In a servo's gearbox this compound gear takes the drive from a 10-tooth pinion, module 0.4, and passes it to a 33-tooth output wheel, module 0.5, with reductions of 3.5 and 3.3. Both meshes have 25 degree teeth, shifted +0.25 on pinions and -0.25 on wheels. It turns on a fixed 1.5 mm pin, 9.0 mm from the driving pinion and 10.75 mm from the output axis. Heights along the pin, from one datum: another gear ends at 7.25 mm, the output wheel spans 7.4 to 12.9, the driving pinion reaches 16.1, and a 4 mm boss of the case comes down to 14.7 round the pin. Above its wheel the output has a hub of 6.6 mm diameter. Blocked, the output gives 0.73 N m. Greased, about 165 rpm unloaded; 320,000 a year.

Blocked, the small end pushes the output wheel with 0.73 / 0.00825 = 88 N, the highest tooth load it sees. Its teeth therefore run from 7.3 to 13.1 mm and cover the full 5.5 mm of the output wheel: 88 / (5.5 x 0.5) = 32 MPa before the tooth's form factor. Glass-filled nylon carries that, and moulding makes both sets of teeth in one shot.

The 35-tooth wheel sees 0.221 / 0.007 = 32 N, so 3 mm of width is enough. Its tip radius of 7.28 mm passes the output's hub with under 0.2 mm to spare.

A recess of 4.6 mm in the upper face takes the case's boss, which saves height and leaves 0.1 mm of end play there. The bore is 1.6 mm on the 1.5 mm pin. Three pin gates lie in small wells in the wheel's upper face, so their scars touch nothing.

CAD program (CadQuery, mm):

```python
"""Third gear."""

import math
import cadquery as cq

CEILING = 17.3  # inside lid and bottom
DECK = 4
STAGES = [(0.3, 10, 50), (0.3, 12, 48), (0.4, 10, 35), (0.5, 10, 33)]  # module, pinion's and wheel's teeth, from the motor on: 231 to 1
TOOTH_FORMS = [(20, 0.4, 2.15), (20, 0.3, 2.15), (25, 0.25, 2.05), (25, 0.25, 2.05)]  # pressure angle; shift, plus on the pinion and minus on the wheel; whole depth
ADDENDA, ROOT_ROUND, THINNING = (0.9, 0.95), 0.3, 0.06  # in modules: of pinions and wheels, the least rise of the root's round, and the thinning for backlash
WHEEL_Z = [(4.35, 5.35), (5.6, 7.1), (13.1, 16.1), (7.4, 12.9)]  # root stress at stall: 22, 47, 53 and 61 MPa; a third of that in steady use
THRUST_D, THRUST_GAP = 4, 0.05  # the gears' thrust faces, and the grease under each
GATE_D, GATE_WELL = 0.8, (1.4, 0.4)  # pin gates, and the well that each lies in: as deep as its longest scar
GATE_R = (4, 5.7, 4.3)  # of the three gates in the first, second and third gear
PIN_BORE = 1.6
PIN_BOSS_Z = (14.7, 16.2)  # the lid's bosses end here; the first reaches down into the third gear
END_PLAY = 0.15


def polar(radius, degrees):
    return radius * math.cos(math.radians(degrees)), radius * math.sin(math.radians(degrees))


def gear_outline(stage, wheel, z):
    """Involute teeth with a full round between their roots, the first on +x. Pinions are shifted out, wheels in."""
    module, teeth, (angle, shift, depth) = STAGES[stage][0], STAGES[stage][1 + wheel], TOOTH_FORMS[stage]
    shift, addendum = -shift if wheel else shift, ADDENDA[wheel]
    pressure, pitch = math.radians(angle), module * teeth / 2
    base, tip = pitch * math.cos(pressure), pitch + module * (shift + addendum)
    root = tip - module * depth

    def involute(a):
        return math.tan(a) - a

    def half(r):
        return math.degrees((math.pi / 2 + 2 * shift * math.tan(pressure) - THINNING) / teeth + involute(pressure) - involute(math.acos(min(base / r, 1))))

    def on(r, side, k):
        return polar(r, 360 * k / teeth + side * half(r))

    foot = max(base, root + module * ROOT_ROUND)
    middle = (foot + tip) / 2
    outline = cq.Workplane("XY", origin=(0, 0, z)).moveTo(*on(foot, -1, 0))
    for k in range(teeth):
        outline = (
            outline.threePointArc(on(middle, -1, k), on(tip, -1, k))
            .lineTo(*on(tip, 1, k))
            .threePointArc(on(middle, 1, k), on(foot, 1, k))
            .threePointArc(polar(root, 360 * (k + 0.5) / teeth), on(foot, -1, k + 1))
        )
    return outline.close()


def compound_gear(stage, pinion_z):
    """The wheel of one stage and the pinion of the next; the gates' scars lie in wells, away from the thrust faces"""
    (low, high), (well_d, well_depth) = WHEEL_Z[stage], GATE_WELL
    wheel = gear_outline(stage, True, low).extrude(high - low)
    pinion = gear_outline(stage + 1, False, pinion_z[0]).extrude(pinion_z[1] - pinion_z[0])
    wells = (
        cq.Workplane("XY", origin=(0, 0, high))
        .polarArray(GATE_R[stage], 0, 360, 3)
        .circle(well_d / 2)
        .circle(GATE_D / 2)
        .extrude(-well_depth)
    )
    return wheel.union(pinion).cut(wells)


def make_third_gear():
    boss_z = PIN_BOSS_Z[0] - 2 * THRUST_GAP
    boss_room = cq.Workplane("XY", origin=(0, 0, boss_z)).circle((THRUST_D + 0.6) / 2).extrude(CEILING - boss_z)  # for the lid's boss
    pin_bore = cq.Workplane("XY", origin=(0, 0, DECK)).circle(PIN_BORE / 2).extrude(CEILING - DECK)
    gear = compound_gear(2, (WHEEL_Z[3][0] - END_PLAY + THRUST_GAP, WHEEL_Z[2][0]))
    return gear.cut(boss_room).cut(pin_bore)


result = make_third_gear()
```
